Close the top of a small snap switch, keep its moving parts level, and part its four live terminals (115 V, 10 A).

Datum: the rod's axis (x) at the middle of the contacts, z up. The case's top is at z = 6.9, 25 long in x, with side walls beyond y = ±13.2. It has 1.6 mm studs at (±7.4, ±4). The terminals are 6.6 square at (±7.4, ±9.6) and must stay open from above; wires run out between y = ±6.5.

Below, a contact bridge stands across the rod at x near 0, 25 long in y, its top at z = 3.05. The rod's keeper reaches z = 3.2 and moves between x = 0.9 and 5.8. A spring 4.2 across lies on the axis up to x = 11. The rod's nose, 3 x 3, leaves through a slot in the end wall, x -11 to -12.5, 3.36 wide at its open top and 3.2 at its foot. Nothing may stand above z = 12.5.

Glass-filled PBT in a flame-retardant grade keeps its shape near warm contacts and insulates well. The case is moulded in the same material, and its studs can be headed over with heat, so four 1.7 holes are the only fastening.

The plate is a cross, 1.2 thick: 24.7 x 12.4 one way and 8 x 26.2 the other. That leaves the four corners open for the terminals with 0.1 mm to spare.

Everything below is held down by ribs from this plate. One across and one along the axis end at z = 3.3, just above bridge and keeper, so neither can tip. A third ends 0.2 above the spring. At the end wall a tongue 1.3 thick fills the slot down to z = 1.6 and closes the guide round the rod's nose.

On top, two ribs 4 high stand between neighbouring terminals. They start at y = ±6.5, so the middle stays free for the wires. All ribs taper, and the lid moulds in a plain two-part tool.

The model, in CadQuery:

```python
"""Switch lid. Here z = 0 is the plate's underside, which lies on the case's top, 6.9 above the rod's axis."""

import cadquery as cq

CASE_L = 25
CASE_WALL = 1.5
CASE_FLOOR = -3.3
CASE_TOP = 6.9
BARRIER_Y = 13.2
LID_T = 1.2
WIRE_WAY = 13
STUD_D = 1.6
STUD_Y = 4
CONTACT_Y = 9.6
BRIDGE_L = 25
TERMINAL_X = 7.4
TERMINAL_W = 6.6
ROD_H = 3
TRACK_END = 6.4
CASE_INSIDE = CASE_L / 2 - CASE_WALL
RESET_D = 4.2

lid = (
    cq.Workplane("XY")
    .rect(CASE_L - 0.3, 2 * CONTACT_Y - TERMINAL_W - 0.2)
    .extrude(LID_T)
    .union(
        cq.Workplane("XY")
        .rect(2 * TERMINAL_X - TERMINAL_W - 0.2, 2 * BARRIER_Y - 0.2)
        .extrude(LID_T)
    )
    .faces(">Z")
    .workplane(origin=(0, 0, 0))
    .rarray(2 * TERMINAL_X, 2 * STUD_Y, 2, 2)
    .hole(STUD_D + 0.1)
)

# ribs keep the bridge level with the rod, and the rod in its track
bridge_rib = (
    cq.Workplane("XY")
    .rect(1.4, BRIDGE_L - 1)
    .extrude(-CASE_FLOOR - CASE_TOP, taper=1)
)
rod_rib = (
    cq.Workplane("XY")
    .center((TRACK_END + 1) / 2, 0)
    .rect(TRACK_END + 1, 1.4)
    .extrude(-CASE_FLOOR - CASE_TOP, taper=1)
)

# ribs part the terminals, and leave the middle free for the wires
terminal_ribs = (
    cq.Workplane("XY")
    .workplane(offset=LID_T)
    .pushPoints([(0, -(WIRE_WAY + 6.4) / 2), (0, (WIRE_WAY + 6.4) / 2)])
    .rect(1.4, 6.4)
    .extrude(4, taper=2)
)

# it keeps the reset spring on its bed
spring_rib = (
    cq.Workplane("XY")
    .center((TRACK_END + CASE_INSIDE - 0.1) / 2, 0)
    .rect(CASE_INSIDE - TRACK_END - 0.1, 1.5)
    .extrude(RESET_D / 2 + 0.2 - CASE_TOP, taper=1)
)

# a tongue closes the guide of the rod's nose
tongue = (
    cq.Workplane("XY")
    .center(-CASE_INSIDE - 0.7, 0)
    .rect(1.3, ROD_H + 0.3)
    .extrude(ROD_H / 2 + 0.1 - CASE_TOP, taper=0.6)
)

result = (
    lid.union(bridge_rib)
    .union(rod_rib)
    .union(terminal_ribs)
    .union(spring_rib)
    .union(tongue)
)
```
